Design the bottom plate of a mobile robot's chassis, 50 a year, for dry indoor use. Origin is the robot's middle, x along, y across; the plate's top lies 33 mm above the floor. The covers leave 1,007 x 653 mm, with corners of radius 58.5.

Reaching through it:
- four casters swivelling about (±345, ±212), sweeping a radius of 67
- two wheels, 160 x 40, at (0, ±255), axles 80 above the floor, removed sideways
- two rocker hubs of radius 48, 15 thick, at (0, ±212), same axle height, dipping 6
- two gearbox flanges of radius 44, 8 thick, on the hubs' inner faces, dipping with them

Standing on it, by steel tabs 24 x 6 and 6 deep:
- side webs at y = ±127, tabs at x = ±92.5 and ±252.5
- cross webs at x = -287, -55 and 48, tabs at y = ±52
- bridges over the +x casters, tabs ±81 and ±33 from the swivel

Bolted on: rocker pivots at (-135, ±212), M6 on 30 x 88, 1.1 kN each; a battery, 370 x 236, centred on (241, 0), M6 at (435, ±90).

Also screwed to it:
- rubber buffers under the rockers, M6, at (-190, ±212) and (-80, ±212)
- two amplifiers about (-370, ±55), M4 on 144 x 71
- two contactors about (-232, ±40), M4, 68 apart along x
- a resistor about (-232, -102), M4, 64 apart along x
- a power board about (-115, 0), M3 on 80 x 120
- four spacers up to the deck, M8, at (±95, ±233)
- two scanners about (-436, -268) and (436, 268), three M5 from below on a radius of 30, one of them toward the plate's corner
- a charging block, M5 from below at (-491.75, ±70)

The plate has to locate the whole frame and still let six wheels through. I laser-cut it from 8 mm S235, which welds well and needs no tooling. It measures 1,006 x 652, half a millimetre inside the covers all round.

The caster holes are 148 across, 7 mm clear of the sweep. The wheel openings run out to the plate's edge, so a wheel comes off sideways without lifting the robot over it. Each joins a smaller opening, 88 x 56, into which the rocker's hub dips.

Twenty-two slots, 24.25 x 6.25, take the tabs with 0.25 mm of play and set the frame square before welding. The tabs end 2 mm short of the underside. Eight millimetres also leaves room for up to eight pitches of M6 thread under the pivots, so no nuts are needed below. Under the battery a 300 x 176 opening leaves a rim of 30 to 35 mm for it to stand on.

CAD program (build123d, mm):

```python
"""Floor plate. Carries the pivots, battery and power parts; wheels and casters reach through it. z = 0 is its top, 33 above the floor"""

import math
from types import SimpleNamespace as Sizes
from build123d import *

LENGTH, WIDTH, CORNER = 1010, 656, 60
SHEET, SEAM = 1.5, 0.5  # covers and the gaps between them
END_X = LENGTH / 2 - SHEET
FLOOR_Z = 25
CHARGE = Sizes(wide=184, low=47, high=132, bar_z=(60, 90), bar_long=132, bar_high=10, bar_thick=10, bar_screw=45, lip=3, post=18, block_thick=23.5, foot=70, screws=((0, 124), (-82, 65), (82, 65)))
SCANNER = Sizes(x=436, y=268, d=96, back=45, low=128, feet=30)
FLOOR_T = 8
WEB_T = 6
FLOOR_TOP = FLOOR_Z + FLOOR_T
WEB = Sizes(y=124, near=45, far=300, flange=42, bolt_y=150, bolt_x=(75, 270), cross_top=180, facing=1)
TAB = Sizes(long=24, deep=6, play=0.25, side=160, cross=104, bridge=66)  # webs and bridges stand in slots of the floor plate, on pairs of tabs so far apart
SPACER_AT = (95, 233)
WHEEL = Sizes(d=160, wide=40, y=255, rim=136, band=3, bolt_r=15.75, hub_y=227)
DRIVE = Sizes(pilot=64, bolt_r=39.5, flange=88, long=190)
ROCKER = Sizes(y=212, t=15, pivot_x=135, pivot_z=70, low=48, top=128, knee=259, holes=(184, 238), buffer=55, boss=28, hub=40, bush=20, collar=2, pin=16)
PIVOT = Sizes(long=50, wide=106, base=10, slot=ROCKER.hub + 2 * ROCKER.collar + 0.4, cheek=12, high=55, bolts=(30, 88))
CASTER = Sizes(x=345, high=100, d=75, trail=28, plate=90, bolts=72, pad=8, room=148)
BRIDGE_SPAN = 168
BATTERY = Sizes(x=241, long=370, wide=236, high=135, step=(40, 25), tongue=40, hold=180, tray=3, pole=6, handle=(120, 40, 65))
SERVO = Sizes(x=-370, y=55, long=130, wide=95, high=35, ports=4)
CONTACTOR_AT = (-232, 40)
CONTACTOR_HOLES = 68
PRECHARGE = Sizes(x=-232, y=-102, long=50, wide=30, high=16)
POWER_BOARD = Sizes(x=-115, long=90, wide=130, corner=3, holes=(80, 120))
CLEAR = {2.5: 2.9, 3: 3.4, 4: 4.5, 5: 5.5, 6: 6.6, 8: 9}
CUT = Mode.SUBTRACT


def grid(dx, dy, z=0, at=(0, 0)):
    """Places at the corners of a rectangle, or at the ends of a line."""
    return [Pos(at[0] + x, at[1] + y, z) for x in sorted({-dx / 2, dx / 2}) for y in sorted({-dy / 2, dy / 2})]


def circle(r, angles, z=0):
    """Places on a bolt circle: at the given angles, or so many evenly, astride the x axis."""
    angles = [(k + 0.5) * 360 / angles for k in range(angles)] if isinstance(angles, int) else angles
    return [Rot(0, 0, a) * Pos(r, 0, z) for a in angles]


def within(frames, spots):
    """Each of the spots in each of the frames."""
    many = lambda some: some if isinstance(some, list) else [some]
    return [frame * spot for frame in many(frames) for spot in many(spots)]


FLIP = Rot(180, 0, 0)
HALF_TURNS = [Location(), Rot(0, 0, 180)]


def under(spots):
    return within(spots, FLIP)


def half_section(*points):
    """A turned outline through (r, z); a third number chamfers that corner."""
    corners = []
    for before, here, after in zip(points[-1:] + points[:-1], points, points[1:] + points[:1]):
        p = Vector(here[0], 0, here[1])
        corners += [p + (Vector(q[0], 0, q[1]) - p).normalized() * here[2] for q in (before, after)] if len(here) > 2 else [p]
    return Face(Wire.make_polygon(corners))


def outline(*points, plane=Plane.XY):
    """A flat outline through (x, y); a third number rounds that corner."""
    face = Face(Wire.make_polygon([p[:2] for p in points]))
    for x, y, r in (p for p in points if len(p) > 2):
        face = face.fillet_2d(r, [min(face.vertices(), key=lambda v: math.hypot(v.X - x, v.Y - y))])
    return plane * (face if face.normal_at().Z > 0 else -face)


def disc(d, z0, z1, mode=Mode.ADD):
    add(Solid.make_cylinder(d / 2, z1 - z0, Plane((0, 0, z0))), mode=mode)


def drill(spots, d, depth):
    """Plain holes down from each spot; a through thread is drawn so too."""
    with Locations(*spots):
        disc(d, -depth, 0.5, CUT)


def countersink(spots, d, depth):
    """Holes for countersunk screws whose heads end at the spots."""
    head, r = 1.12 * d, CLEAR[d] / 2
    with Locations(*spots):
        add(Solid.revolve(half_section((0, 0.6), (head + 0.6, 0.6), (r, r - head), (r, -depth), (0, -depth)), 360, Axis.Z), mode=CUT)


def ears(u):
    """The mounting holes of a cased unit, on top of its ears."""
    return grid(u.long + 14, u.wide - 24 if u.wide > 60 else 0, 2)


PIVOTS = {
    "right rocker": Pos(-ROCKER.pivot_x, -ROCKER.y, FLOOR_TOP),
    "left rocker": Pos(-ROCKER.pivot_x, ROCKER.y, FLOOR_TOP) * Rot(0, 0, 180),
}
PIVOT_BOLTS = grid(*PIVOT.bolts)
BUFFERS = grid(2 * ROCKER.buffer, 0)
CASTERS = grid(2 * CASTER.x, 2 * ROCKER.y)
SPACERS = grid(2 * SPACER_AT[0], 2 * SPACER_AT[1])
WEBS = [Pos(way * (WEB.near + WEB.far) / 2, 0, 0) * turn * Pos(0, WEB.y, 0) for way in (-1, 1) for turn in HALF_TURNS]
CROSS_WEB_X = (WEB_T / 2 - WEB.far + 10, -WEB.near - 10, WEB.near + WEB_T / 2)
SIDE_TABS, CROSS_TABS = grid(TAB.side, 0, at=(0, WEB_T / 2)), grid(TAB.cross, 0)
BRIDGE_TABS = within(grid(BRIDGE_SPAN - WEB_T, TAB.bridge), Rot(0, 0, 90))
TAB_SLOTS = within(WEBS, SIDE_TABS) + within([Pos(x, 0, 0) * Rot(0, 0, 90) for x in CROSS_WEB_X], CROSS_TABS) + within(CASTERS[2:], BRIDGE_TABS)
SCANNERS = within(HALF_TURNS, Pos(-SCANNER.x, -SCANNER.y, 0) * Rot(0, 0, 45))
SCANNER_FEET = circle(SCANNER.feet, (60, 180, 300))
BATTERY_END = BATTERY.x + BATTERY.long / 2
BATTERY_BOLTS = grid(0, BATTERY.hold, at=(BATTERY_END + 9, 0))
CONTACTORS = grid(0, 2 * CONTACTOR_AT[1], at=(CONTACTOR_AT[0], 0))
SERVOS = within(Pos(SERVO.x, 0, 0), within(HALF_TURNS, Pos(0, -SERVO.y, 0)))
PRECHARGE_AT = Pos(PRECHARGE.x, PRECHARGE.y, 0)
FLOOR_EARS = within(SERVOS, ears(SERVO)) + within(PRECHARGE_AT, ears(PRECHARGE))
POWER_BOARD_FEET = grid(*POWER_BOARD.holes, at=(POWER_BOARD.x, 0))
CHARGE_FEET = grid(0, 2 * CHARGE.foot, at=(-END_X + CHARGE.block_thick / 2, 0))


def plan(inset=0):
    """The body's outline, seen from above."""
    x, y, r = LENGTH / 2 - inset, WIDTH / 2 - inset, CORNER - inset
    return outline((-x, -y, r), (x, -y, r), (x, y, r), (-x, y, r))


with BuildPart() as plate:
    extrude(plan(SHEET + SEAM), -FLOOR_T)
    with BuildSketch():
        with Locations(*CASTERS):
            Circle(CASTER.room / 2)
        with Locations(*grid(0, WIDTH)):  # open to the side, so that a wheel comes off once the side cover is away
            RectangleRounded(WHEEL.d - 4, WIDTH - 2 * WHEEL.y + WHEEL.wide + 14, 6)
        with Locations(*grid(0, 2 * ROCKER.y)):
            RectangleRounded(DRIVE.flange, 56, 6)
        with Locations((BATTERY.x, 0)):
            RectangleRounded(BATTERY.long - 70, BATTERY.wide - 60, 20)
        with Locations(*TAB_SLOTS):
            Rectangle(TAB.long + TAB.play, WEB_T + TAB.play)
    extrude(amount=-FLOOR_T, mode=CUT)
    drill(within(list(PIVOTS.values()), within(Pos(0, 0, -FLOOR_TOP), PIVOT_BOLTS + BUFFERS)) + BATTERY_BOLTS, 6, FLOOR_T)
    drill(within(CONTACTORS, grid(CONTACTOR_HOLES, 0)) + within(Pos(0, 0, -2), FLOOR_EARS), 4, FLOOR_T)
    drill(POWER_BOARD_FEET, 3, FLOOR_T)
    drill(SPACERS, CLEAR[8], FLOOR_T)  # the spacers float here, and follow the deck's countersinks
    countersink(under(within(Pos(0, 0, -FLOOR_T), within(SCANNERS, SCANNER_FEET) + CHARGE_FEET)), 5, FLOOR_T)

result = plate.part
```
